The metal fingers of a gripper would mark painted and plastic parts, and would let them slip. Give each finger a soft face.

The finger's flat is 15.6 mm wide. Measured from the link pin it runs to 41 mm, where the edge is rounded 2 mm. Keep clear of the first 5 mm, where the pin's eye moves alongside. The face must be no more than 3 mm above the flat, and the two fingers close until their faces touch.

Grip force is up to 120 N. Parts weigh up to 4.7 kg, gripper excluded, and may be oily. When a pad wears out, a fitter replaces it at the bench. Each station uses two; with 50 stations that makes 100 a year, plus spares.

Grip and oil resistance point to nitrile rubber. A flat pad can be cut by laser from sheet, with no mould, and spares cost little.

It covers the finger's full 15.6 mm width and is 32 mm long, from 7 to 39 mm. That stops it right where the tip's rounding begins, so no edge hangs free to peel. Seven grooves of 1 mm leave 25 mm of that length to bear, so at 120 N the pressure is 120 / (25 × 15.6) = 0.31 MPa, gentle on plastic housings.

Holding 4.7 kg takes 46 N of friction. Two pads at 120 N give that with a coefficient of 0.19. Dry nitrile has 0.5 or more, which leaves enough in hand for the arm's acceleration.

Oil is another matter: it can bring a smooth rubber face down to about 0.1. Two smooth pads would then hold 2 × 120 × 0.1 = 24 N, or 2.4 kg at rest, and a heavier part could slip out. So the face has grooves across the finger that let the oil out, 1 mm wide, 1 mm deep and 4 mm apart from middle to middle; the laser engraves them. How much grip they win back on an oily part isn't known yet. Until a pull on an oiled part in the grooved pads shows 70 N, enough for 4.7 kg at 5 m/s² upward, oily parts must be wiped dry where the pads grip.

The thickness is 2 mm: enough to settle on a slightly uneven part, but not so soft that the part's position wanders. The corners are rounded 2 mm, since square ones lift first. It is glued on, so a worn pad can be scraped off and replaced.

CAD program (build123d, mm):

```python
"""Finger pad. The origin is the middle of its glued face, 23 mm from the link pin; x runs to the finger's tip, z out of the flat."""

from build123d import *

LINK_Y = 8
SIDE_PLAY = 0.2
TIP_LENGTH = 41
PAD_THICK = 2
PAD_START = 7
GROOVE = (1, 1)  # width and depth of the grooves that let oil out
GROOVES, GROOVE_PITCH = 7, 4


def slab(width, length, plane=Plane.XY, radius=0, at=(0, 0)):
    with BuildSketch(plane) as sketch:
        with Locations(at):
            RectangleRounded(width, length, radius) if radius else Rectangle(width, length)
    return sketch.sketch


CORE = 2 * (LINK_Y - SIDE_PLAY)  # thickness of what lies between the link plates


def pad_outline():
    return slab(TIP_LENGTH - PAD_START - 2, CORE, radius=2)


with BuildPart() as pad:
    extrude(pad_outline(), PAD_THICK)
    with BuildSketch(Plane.XY.offset(PAD_THICK)):
        with GridLocations(GROOVE_PITCH, 0, GROOVES, 1):
            Rectangle(GROOVE[0], CORE + 2)  # open at both sides
    extrude(amount=-GROOVE[1], mode=Mode.SUBTRACT)

result = pad.part
```
